A robot arm's shoulder shaft runs in two flanged ball bearings, 15 x 24 x 5 mm with a flange of 26 x 1.1 mm. This part holds them, and lines up the turret's two walls, which carry the shoulder. The walls are 10 mm thick, face each other 20 mm apart, and have 27 mm bores and holes for four M3 screws on a 33.5 mm circle. The bearings' flanges must end flush with the walls' outer faces. Servo cases stand between the walls, 20.5 mm from the shaft's axis on two sides. With the drive stalled, one bearing can take about 1.2 kN. The place is covered, and 20 are needed yearly.

Two bearings in separately bored walls would only line up as well as the walls do. I put both seats in one turned piece of 6061 and bore them in one pass at 23.99 mm, a light press on the outer rings.

Between the walls it is 20 mm long. At each end a spigot, 0.04 mm smaller than the wall's bore, reaches 8.9 mm in; the 1.1 mm flange then fills the rest. The bearings' middles come 35 mm apart, the most that these walls allow.

The end rims are 40 mm across, half a millimetre clear of the servos, and 4 mm thick. They space the walls and take the screws' clamping force. Between them the body narrows to 28 mm, so the four screws run past outside it.

At 1.2 kN the ring presses on its seat with 1,200 / (24 x 3.9) = 13 MPa, which the alloy bears easily.

The model, in FreeCAD:

```python
"""Shoulder housing. Holds both shoulder bearings in one bore, and lines the cheeks up on its spigots.."""

import math
import FreeCAD as App
import Part
from FreeCAD import Vector

CLEAR = {2.5: 2.9, 3: 3.4, 4: 4.5, 5: 5.5}
BEARING_GRIP = 0.01
SLIP = 0.04
SHAFT_D = 15
BEARING = (SHAFT_D, 24, 5)
BEARING_FLANGE = (26, 1.1)
SPOOL_D, SPOOL_WAIST, SPOOL_FLANGE, SPOOL_SPIGOT, SPOOL_PCD = 40, 28, 4, 27, 33.5
SPOOL_BORE = BEARING[1] - BEARING_GRIP
TURRET_Y = (-54, 34)
CHEEK_T = 10
INNER_CHEEK_Y = -6  # its outer face
HOUSING_L = TURRET_Y[1] - INNER_CHEEK_Y - 2 * CHEEK_T  # between the cheeks


def polar(radius, degrees):
    return radius * math.cos(math.radians(degrees)), radius * math.sin(math.radians(degrees))


def bolt_circle(d, count=4, start=45):
    return [polar(d / 2, start + 360 * k / count) for k in range(count)]


def holes(z, points, d, depth=500):
    """Holes to cut from a part, sunk from the height z."""
    return [Part.makeCylinder(d / 2, depth, Vector(x, y, z), Vector(0, 0, -1)) for x, y in points]


def turned(profile):
    """Revolves the half section (radius, z) about z."""
    points = [Vector(r, 0, z) for r, z in profile]
    section = Part.Face(Part.makePolygon(points + points[:1]))
    return section.revolve(Vector(0, 0, 0), Vector(0, 0, 1), 360)


def spool_profile(length, spigot_l):
    """Two rims so far apart, with a spigot at each end."""
    bore, spigot, rim, waist = SPOOL_BORE / 2, (SPOOL_SPIGOT - SLIP) / 2, SPOOL_D / 2, SPOOL_WAIST / 2
    end = [(bore, 0.3 - spigot_l), (bore + 0.3, -spigot_l), (spigot - 0.3, -spigot_l), (spigot, 0.3 - spigot_l), (spigot, 0), (rim, 0), (rim, SPOOL_FLANGE), (waist, SPOOL_FLANGE)]
    return end + [(r, length - z) for r, z in end[::-1]]


HOUSING_SPIGOT = CHEEK_T - BEARING_FLANGE[1]
length = HOUSING_L
spigot_l = HOUSING_SPIGOT

spool = turned(spool_profile(length, spigot_l))
spool = spool.cut(holes(length, bolt_circle(SPOOL_PCD), CLEAR[3]))

result = spool
Part.show(result)
```
